Inside a robot vacuum, a moulded ABS trough leads air from the filter to the fan. Please close its open top, airtight and for good.

Datum: the middle of the trough's front edge, with y to the rear. The rim is flat. Its outline is 80 wide from y 0 to 22.6, then narrows in straight lines to 38 at y 69.6. The corners are rounded by 20 at the knees and 16 at the rear. The trough's walls are 2 thick and its front end is open; a separate frame is joined there later, across both parts.

The scanner's seat hangs 3.5 above the rim. The fan can pull 2,100 Pa, and fine dust passes all day. The part has to find its own place on the trough before it is joined. Yearly quantity: 300,000.

Airtight and permanent means a weld, so the cover is the same plastic as the trough: ABS, injection moulded flat in a mould without slides.

The weld is ultrasonic. Flat on flat, the joint would not be reliably airtight, so the underside has a pointed ridge that melts in it, 0.5 wide and 0.4 high. It runs along the middle of the trough's walls, on both sides and at the rear, right up to the front edge. Its section of 0.1 mm² melts to a film of about 0.05 over the wall's 2.

It is a plate 1.8 thick that follows the rim's outline. With the film, this leaves 1.65 under the scanner's seat. The full suction is 0.0021 N/mm². Taken as a strip across the 76 mm opening, the plate sees 0.0021 × 76² / 8 = 1.5 N·mm per mm of width, or 2.8 MPa. It sags by less than 1 mm, so it needs no ribs for strength.

Three low ribs on the underside only locate it. Two, 15 long, lie along the side walls near the front, and one, 10 long, lies at the rear wall. They stand 1.5 deep and 0.1 inside the walls, so the cover drops in and can't turn, or shift sideways or to the rear. Before the weld the ridge holds the plate 0.4 up, and the ribs still reach 1.1 deep. Toward the open front, the welding fixture has to stop it.

The part in build123d (millimetres):

```python
"""Duct cover. The middle of the trough's front edge lies at (-12, 49.4); z = 0 is the rim, and the ribs and the ridge point down."""

from build123d import *

DRAFT = 0.6
FAN = (-12, 94)
DUCT_HALF = 40
DUCT_MOUTH = 49.4
RIDGE = (0.5, 0.4)  # wide and high; it melts in the weld


def poly(*corners):
    """An outline through (x, y) or (x, y, radius)."""
    with BuildSketch() as outline:
        with BuildLine():
            Polyline(*[c[:2] for c in corners], close=True)
        make_face()
        for x, y, r in (c for c in corners if len(c) == 3 and c[2]):
            fillet(outline.vertices().sort_by_distance((x, y, 0))[0], r)
    return outline.sketch


def rect(x0, x1, y0, y1, r=0):
    (x0, x1), (y0, y1) = sorted((x0, x1)), sorted((y0, y1))
    return poly((x0, y0, r), (x1, y0, r), (x1, y1, r), (x0, y1, r))


def drafted(sketches, z0, z1, taper=DRAFT, on=Location()):
    """The sketches at z0, drawn to z1; they narrow on the way."""
    faces = [f for s in (sketches if isinstance(sketches, list) else [sketches]) for f in s.faces()]
    solids = [Solid.extrude(f, (0, 0, z1 - z0)) for f in faces]
    if taper:
        base = Plane((0, 0, 0), z_dir=(0, 0, z1 - z0))
        solids = [s.draft(s.faces() - s.faces().filter_by(Plane.XY), base, taper) for s in solids]
    return [on * Pos(0, 0, z0) * s for s in solids]


def pad(*feature, **options):
    add(drafted(*feature, **options))


def duct_outline(by=0, mouth=DUCT_MOUTH):
    x, y, half, r = *FAN, DUCT_HALF + by, 25 + by
    return poly((x - half, mouth), (x + half, mouth), (x + half, y - 22, 20), (x + r - 6, y + r, 16 + by), (x - r + 6, y + r, 16 + by), (x - half, y - 22, 20))


def wall_middle():
    """The line that the ridge follows, along the middle of the trough's walls; it is open at the front."""
    (x, y), half, r = FAN, DUCT_HALF - 1, 24
    with BuildLine() as middle:
        FilletPolyline((x - half, DUCT_MOUTH), (x - half, y - 22), (x - r + 6, y + r), (x + r - 6, y + r), (x + half, y - 22), (x + half, DUCT_MOUTH), radius=(20, 15, 15, 20))
    return middle.line


with BuildPart() as cover:
    pad(duct_outline(), 0, 1.8, 0)
    pad([rect(FAN[0] + s * (DUCT_HALF - 2.1), FAN[0] + s * (DUCT_HALF - 3.5), DUCT_MOUTH + 1, DUCT_MOUTH + 16) for s in (1, -1)], 0, -1.5, 0)  # locate it for welding
    pad(rect(FAN[0] - 5, FAN[0] + 5, FAN[1] + 21.5, FAN[1] + 22.9), 0, -1.5, 0)
    # Ridge for the weld; its flanks run on into the plate, where it is twice as wide
    (wide, high), x = RIDGE, FAN[0] - DUCT_HALF + 1
    sweep(Plane.XZ.offset(-DUCT_MOUTH) * poly((x - wide, high), (x, -high), (x + wide, high)), path=wall_middle())

result = cover.part
```
